Near the top of an exercise bench's 40 mm square post, a crossbar holds the feet during sit-ups and the hands during leg raises. It passes through 23 mm holes in the post and must come out for packing.

From the post's middle outwards, each side carries a foam roller, from 20.5 to 132.5 mm, and then a rubber grip 100 mm long. Both are pushed on tight and made for a 22 mm bar. Plastic plugs for tube walls of 1 to 2 mm close the ends. An M8 cone-point set screw comes through the back of the post, on its middle. Hands pull forward with 300 N on each grip; feet push up with 250 N on each roller. We make 30,000 benches a year, with one bar in each.

Leg raises decide the section. Each grip's middle is about 165 mm from the post's wall, so 300 N gives 49.5 N·m. A 22 x 1.5 mm tube in S235 steel sees 107 MPa from that.

The set screw needs a seat, or the bar could slide and turn. A 5 mm hole in the back wall, at mid-length, takes its cone point. The hole lies where the bending is greatest and raises the stress on the section that is left to about 135 MPa, still well below the 235 MPa yield. Right at the hole's edge it peaks at about three times the plain tube's 107 MPa, some 320 MPa, so a little steel there yields at the first hard pulls, though the bar keeps its shape. That edge is where a fatigue crack would start. A drilled section stands about 90 MPa for two million pulls, so 135 MPa allows 2,000,000 x (90/135)³, or about 590,000 full pulls: 16 years at 100 a day. Drilling one wall only keeps the front one whole.

Two rollers, two grips and the post need 465 mm. The bar is 470 mm long, which leaves 2.5 mm a side for the soft parts to settle. It is sawn from stock, drilled and powder coated, with no welding.

The part in CadQuery (millimetres):

```python
"""Upper bar."""

import cadquery as cq

WALL = 1.5
ROD_D = 22
UPPER_BAR_L = 470
SEAT_D = 5  # in the upper bar, for its set screw's point


def round_tube(length, d=ROD_D, wall=WALL):
    """A tube along x."""
    return (
        cq.Workplane("YZ")
        .circle(d / 2)
        .circle(d / 2 - wall)
        .extrude(length / 2, both=True)
    )


seat = cq.Workplane("XZ").circle(SEAT_D / 2).extrude(-ROD_D)
bar = round_tube(UPPER_BAR_L).cut(seat)

result = bar
```
